A toothed belt must be kept from walking off its pulleys when a tracked robot turns on the spot. Design the guide that goes on each end of each pulley: eight a robot, 2,400 a year.

From the pulley's axis and end face:
- The tooth tips are at radius 43.6 mm. The pulley is 81 mm wide and the belt 80.
- The end face has four M3 threads, 8 mm deep, at radius 35.5 mm and 90 degrees apart. The hub and its bearing lie within radius 19.
- The belt runs on glass at radius 55 mm, which the guide must never touch.
- A fixed side plate stands 5.5 mm beyond the face. On the inner ends of the two front pulleys a fixed block stands nearer, 3.5 mm beyond the face, and comes within 40 mm of the axis when the belt is fully taken up.

One belt pushes sideways with up to 150 N. On the outer ends the guide goes on after the belt. Water and grit are everywhere.

This is a flat ring, so I laser-cut it from 2 mm 5052-H32, bevel the rim and tumble it. No press tool is needed.

The outside is 98 mm. That stands 5.4 mm above the tooth tips and stays 6 mm off the glass. The bevel takes 2 mm off the belt-side face at 30 degrees, so a belt that wanders is led back in; 3.4 mm of flat face remains above the teeth to guide it.

The 62 mm bore keeps clear of the hub and leaves the middle of the pulley's end open. Four 3.4 mm holes match the threads. With an M3 button head 1.65 mm high, the stack is 3.65 mm, which leaves 1.85 mm to the side plate. The ring passes the front pulleys' block with 1.5 mm to spare. The screw heads are 0.15 mm too high to pass it, but they reach only to radius 38.35 mm and turn inside it, 1.65 mm clear.

CAD program (OpenSCAD, mm):

```openscad
// Pulley flange.

$fn = 192;

CLEAR = 3.4; // M3
FLANGE = 2;
FLANGE_D = 98;
FLANGE_BORE = 62;
FLANGE_LEAD = 2;
FLANGE_LEAD_ANGLE = 30;
FLANGE_SCREW_R = 35.5;

eps = 0.01;

module flange_blank() {
    lead_height = FLANGE_LEAD * tan(FLANGE_LEAD_ANGLE);

    rotate_extrude()
        polygon([
            [FLANGE_BORE / 2, 0],
            [FLANGE_D / 2 - FLANGE_LEAD, 0],
            [FLANGE_D / 2, lead_height],
            [FLANGE_D / 2, FLANGE],
            [FLANGE_BORE / 2, FLANGE]
        ]);
}

// z = 0 lies on the pulley; the rim is bevelled to lead the belt in.
module pulley_flange() {
    difference() {
        flange_blank();
        for (k = [0:3])
            rotate([0, 0, 90 * k])
                translate([FLANGE_SCREW_R, 0, -eps])
                    cylinder(d = CLEAR, h = FLANGE + 2 * eps);
    }
}

pulley_flange();
```
